This part lets a monitor tilt. It straddles a barrel, 29 mm long and 30 mm across, on the level tilt axis, which is the datum.

At each end of the barrel lie two friction discs, 33 mm across and 1.52 mm thick each. The outer one must turn with your part; it has two 4.2 mm holes, 9 mm either side of the axis. An M8 bolt with an 8 mm square neck, 3 mm long, runs along the axis, is held from turning by your part and pulls with 3.4 kN.

In front, a hub 34 mm across bolts on with an M8 screw, level with the axis. Its two 6 mm pegs, 2.5 mm long, sit 11 mm from that screw, on a line 50 degrees from the tilt axis, which rises to the left as seen from the front. The screw's end and nut stand 11.6 mm inside your part and must clear the barrel. The hub's seat may be at most 36 mm from the axis.

The screen's moment is 9.8 N m. Dry rooms, 20,000 a year.

Barrel and discs together measure 29 + 4 x 1.52 = 35.08 mm. A U with just that gap between its cheeks has no play to slip over the discs, and the coat makes it tighter still. So the die leaves each cheek 0.8 degrees open, and the program draws the part that way. This gives about 0.85 mm of play at the axis, and 0.4 mm at the discs' edges nearest the floor. The bolt then draws the cheeks in, which takes about 0.4 of its 3.4 kN and leaves 3 kN on the discs.

It is S355 sheet, 3.42 mm thick, made in a progressive die and coated. The cheeks are rounded to 36 mm about the axis, so they back the 33 mm discs fully.

Two 4 mm pegs are half-sheared from each cheek to key the outer disc, which saves separate pins. They stand 1.3 mm high, less than the disc's 1.52, so they cannot touch the disc that slides on it. If each cheek takes half of 9.8 N m, a peg carries about 270 N, or 22 MPa in shear.

Both cheeks have an 8.3 mm square hole, and either can hold the bolt's neck. The floor's inner face is 29.1 mm from the axis, which leaves 2.5 mm between the screw's end and the barrel. Its outer face, the hub's seat, is at 32.5 mm. It has an 8.4 mm hole for the screw and two of 6.2 mm for the pegs.

The part in FreeCAD (millimetres):

```python
"""Tilt bracket."""

import math

import FreeCAD as App
import Part
from FreeCAD import Vector

barrel_l = 29
u_t = 3.42
u_h = 36
u_back = 32.5
u_bend_r = 3.5
u_spread = 0.8  # degrees that each cheek stands open until the bolt draws it in
disc_t = 1.52
peg_d = 4
peg_r = 9
peg_h = 1.3
square_hole = 8.3
bolt_hole = 8.4
pivot_peg_r = 11
pivot_peg_turn = 50
pivot_peg_hole = 6.2
u_inside = barrel_l / 2 + 2 * disc_t
u_outside = u_inside + u_t
lean = u_spread / 57.3  # a cheek's slope, from the middle of the floor's thickness


def between_cheeks(half, back, bend_r):
    """All in front of back between two faces of the cheeks, each half from the middle once drawn in."""
    corners = [(x, half + lean * (x + u_back - u_t / 2)) for x in (back, u_back)]
    corners += [(x, -y) for x, y in corners[::-1]]
    points = [Vector(x, y, -u_h) for x, y in corners]
    block = Part.Face(Part.makePolygon(points + points[:1])).extrude(Vector(0, 0, 2 * u_h))
    bends = [
        e for e in block.Edges
        if e.BoundBox.XMax < back + 0.1 and e.BoundBox.ZLength > u_h
    ]
    return block.makeFillet(bend_r, bends)


y0 = -2 * u_outside
top = Vector(0, y0, u_h / 2)
bottom = Vector(0, y0, -u_h / 2)
sides = Part.makePolygon([
    top,
    Vector(-2 * u_back, y0, u_h / 2),
    Vector(-2 * u_back, y0, -u_h / 2),
    bottom,
])
nose = Part.Arc(bottom, Vector(u_h / 2, y0, 0), top).toShape()
profile = Part.Face(Part.Wire(sides.Edges + [nose]))
part = (
    profile.extrude(Vector(0, 4 * u_outside, 0))
    .common(between_cheeks(u_outside, -u_back, u_bend_r + u_t))
    .cut(between_cheeks(u_inside, u_t - u_back, u_bend_r))
)

# the bolt's square, and half-sheared pegs that key the outer discs
square = Part.makeBox(
    square_hole, 4 * u_outside, square_hole,
    Vector(-square_hole / 2, y0, -square_hole / 2),
)
cheek = Vector(0, -u_inside - lean * (u_back - u_t / 2), 0)  # on the inner face of one cheek
along = Vector(1, -lean, 0).normalize()
inward = Vector(lean, 1, 0).normalize()
pegs = []
peg_holes = []
for x in (-peg_r, peg_r):
    base = cheek + along * x
    peg = Part.makeCylinder(peg_d / 2, peg_h, base, inward)
    peg_hole = Part.makeCylinder(peg_d / 2, peg_h, base - inward * u_t, inward)
    pegs += [peg, peg.mirror(Vector(0, 0, 0), Vector(0, 1, 0))]
    peg_holes += [peg_hole, peg_hole.mirror(Vector(0, 0, 0), Vector(0, 1, 0))]
part = part.cut(square).multiFuse(pegs).cut(peg_holes)

bolt = Part.makeCylinder(bolt_hole / 2, u_t, Vector(-u_back, 0, 0), Vector(1, 0, 0))
pivot_pegs = []
for turn in (pivot_peg_turn, pivot_peg_turn + 180):
    a = math.radians(turn)
    centre = Vector(-u_back, pivot_peg_r * math.cos(a), pivot_peg_r * math.sin(a))
    pivot_pegs.append(Part.makeCylinder(pivot_peg_hole / 2, u_t, centre, Vector(1, 0, 0)))

result = part.cut([bolt] + pivot_pegs).removeSplitter()
Part.show(result)
```
